- Drives and guides the focusing tube of a toy microscope over a 12 mm stroke, with a stop at each end.
- Datum: x = 0 at the front face of the arm's rails, z = 0 at the guide's foot, tube fully down; mm.
- Guide in the arm: slot 6.5 wide with a greased groove each side; the grooves' 45° fronts go from (x -0.6, y ±2.9) to (-2.3, ±4.6), and their backs lie at x -3.75. The grooves run from z 0 to 15 and from 17 to the open top at 31.4; a solid shoulder lies between.
- Pinion: 9 teeth, module 0.7, 25°, shift +0.2, tip radius 3.9, face 6; axis at x -7.6, z 17.1.
- Tube: slot from y -3.2 to 3.0 at its mouth, narrowing to -3.1 to 2.9 at its floor, x 7.4; z 7.5 to 37.6. Two 2.2 tapping screws cross it along y at x 5.2, z 10.5 and 31.
- A spring frame with a window 6.8 wide, z 8.1 to 33.4, surrounds the connection and pulls the tube forward with 10 N.
- Worst tooth load 108 N. 200,000 a year.

Sliding in a greased vee and meshing with a small pinion both suit acetal. The rack is moulded, drawn along the pinion's axis, so teeth, flanges and screw holes all release in one direction.

The stops cost no extra piece. Flanges run from z 0 to 3 and from 17 to 34, which leaves a 14 mm gap round the arm's 2 mm shoulder: 14 - 2 = 12 mm of stroke. Their 45° fronts centre the rack when the spring pulls it forward.

The pinion works between 17.1 and 5.1 mm up the rack, so ten teeth at 2.2 mm pitch are enough. Each is 1.81 mm thick at the root and 1.45 mm high. Loaded at the tip, 108 x 1.45 / (6 x 1.81²/6) = 48 MPa, against about 65 for acetal.

Two lugs, 6.1 mm wide and 4.4 mm high at the root, pass through the spring's window and bottom in the tube. Their 1.75 mm holes leave 1.2 mm of wall above and below.

CAD program (CadQuery, mm):

```python
"""Rack."""

from math import pi, radians, tan
import cadquery as cq

WALL = 1.6
DRAFT = 0.75  # the stem and lugs narrow toward the tube by this much a side; flanges, teeth and holes have no draft
PILOT = 1.75
HEAD_Z = 120
MODULE = 0.7
TEETH = 9
PRESSURE = 25
SHIFT = 0.2
FACE_W = 6
TOOTH_TIP, TOOTH_ROOT, TIP_GAP = 3.9, 2.45, 0.15
PITCH = pi * MODULE
PITCH_R = MODULE * TEETH / 2
LIP, VEE_Y, FLANGE_Y, STEM_Y, RACK_BACK = 0.6, 2.9, 4.4, 3.05, 3.55  # the flanges' fronts are a greased 90 degree vee, which centres the rack
FOCUS_RAIL = -18.3
FOCUS_Z = 138.7
FOCUS_RACK_Z = HEAD_Z + WALL
FOCUS_FLANGES, FOCUS_LUGS, FOCUS_LUG_H = [(0, 3), (17, 34)], (10.5, 31), 4.4  # heights on the rack; the arm's stop lies between the flanges
RACK_SCREW_X = -13.1
NECK_FLOOR = -10.9


def pad(z0, z1, amount):
    """A drafted rectangular pad, as wide as the stem, from the rack's back."""
    return (
        cq.Workplane("YZ", origin=(-RACK_BACK, 0, 0))
        .center(0, (z0 + z1) / 2)
        .rect(2 * STEM_Y, z1 - z0)
        .extrude(amount, taper=DRAFT)
    )


def flange(low, high):
    """A length of a rack's vee flange."""
    half = [(-LIP, VEE_Y), (-LIP - FLANGE_Y + VEE_Y, FLANGE_Y), (-RACK_BACK, FLANGE_Y)]
    return (
        cq.Workplane("XY", origin=(0, 0, low))
        .polyline(half + [(x, -y) for x, y in reversed(half)])
        .close()
        .extrude(high - low)
    )


def rack_bar(length, flanges, pinion_at):
    """Stem, flanges and teeth; x = 0 is the face of the rails."""
    slope = tan(radians(PRESSURE))
    height = TOOTH_TIP - TOOTH_ROOT
    root = PITCH / 2 + 2 * (TOOTH_TIP + TIP_GAP - PITCH_R - SHIFT * MODULE) * slope
    tip = root - 2 * height * slope

    bar = pad(0, length, RACK_BACK - LIP)
    for low, high in flanges:
        bar = bar.union(flange(low, high))

    teeth = cq.Workplane("XZ")
    for k in range(round(pinion_at / PITCH) + 2):
        z = (k + 0.5) * PITCH
        teeth = teeth.polyline([
            (-RACK_BACK, z - root / 2),
            (-RACK_BACK, z + root / 2),
            (-RACK_BACK - height, z + tip / 2),
            (-RACK_BACK - height, z - tip / 2),
        ]).close()
    return bar.union(teeth.extrude(FACE_W / 2, both=True))


result = rack_bar(FOCUS_FLANGES[-1][1], FOCUS_FLANGES, FOCUS_Z - FOCUS_RACK_Z)
for z in FOCUS_LUGS:
    result = result.union(
        pad(z - FOCUS_LUG_H / 2, z + FOCUS_LUG_H / 2, RACK_BACK + NECK_FLOOR - FOCUS_RAIL)
    )

screws = (
    cq.Workplane("XZ")
    .pushPoints([(RACK_SCREW_X - FOCUS_RAIL, z) for z in FOCUS_LUGS])
    .circle(PILOT / 2)
    .extrude(STEM_Y, both=True)
)
result = result.cut(screws)
```
